Work lamps on a demolition robot sit in pockets, sunk into the sloping front of a sheet-metal housing. This part closes one end of a pocket and shelters the lamp from the side.

Datum: the pocket's lower rear corner, x forward, z up.

- Pocket: one bent sheet, 3 mm thick. Its floor runs to x = 183 mm, its rear wall to z = 169 mm, and its visor from there forward to x = 88 mm. All are outer faces.
- Housing front: slopes from x = 183, z = 0 up and back at 42°. The part must meet it without a gap for welding.
- The visor sticks out beyond that slope, and its free end needs support.
- Knocks from small rubble, dust and spray.
- 400 a year; the same piece must serve at either end.

Most of the outline follows the pocket: floor, rear wall and visor. The choice is what to do where the visor leaves the housing. If the plate simply followed the slope to the top, the front of the visor would hang free and a falling stone would bend it.

So the edge follows the 42° slope only up to x = 58 mm, z = 112 mm. There it turns forward to the visor's front edge at x = 88 mm and forms a small wing about 49 mm high under the visor's end. Its lower corner has a 3 mm radius.

The plate is 3 mm S235, like the sheet that it is welded to, so both take the same weld heat. It is flat and has no holes, so the laser finishes it, and shifted across, not turned over, it fits the other end.

The part in FreeCAD (millimetres):

```python
"""Lamp pocket side.

Drawn in the machine's axes: the pocket's lower rear corner lies at x = 552, z = 1107.4, and the plate's mid-thickness at y = 0.
"""

import FreeCAD as App
import Part
from FreeCAD import Vector

SKIN = 3
ROOF_Z = 1410
NOSE = ((240, ROOF_Z), (532, 1287))  # crease and lip of the hood, a separate cover behind the housing, with a flatter slope
HOUSING_BROW = (760, 1085)
POCKET_X = (552, 735)
VISOR_X = 640
VISOR_Z = 1276


def on_line(a, b, x):
    return x, a[1] + (b[1] - a[1]) * (x - a[0]) / (b[0] - a[0])


HOUSING_LINE = [on_line(*NOSE, 536), HOUSING_BROW]
POCKET_Z = [on_line(*HOUSING_LINE, x)[1] for x in POCKET_X]

wing = on_line(*HOUSING_LINE, VISOR_X - 30)
corner = (VISOR_X, wing[1] + 8)
outline = [
    (POCKET_X[0], POCKET_Z[1]),
    (POCKET_X[1], POCKET_Z[1]),
    wing,
    corner,
    (VISOR_X, VISOR_Z),
    (POCKET_X[0], VISOR_Z),
]
points = [Vector(x, -SKIN / 2, z) for x, z in outline]
part = Part.Face(Part.makePolygon(points + points[:1])).extrude(Vector(0, SKIN, 0))

middle = Vector(corner[0], 0, corner[1])
part = part.makeFillet(3, [e for e in part.Edges if e.CenterOfMass.distanceToPoint(middle) < 0.01])

result = part
Part.show(result)
```
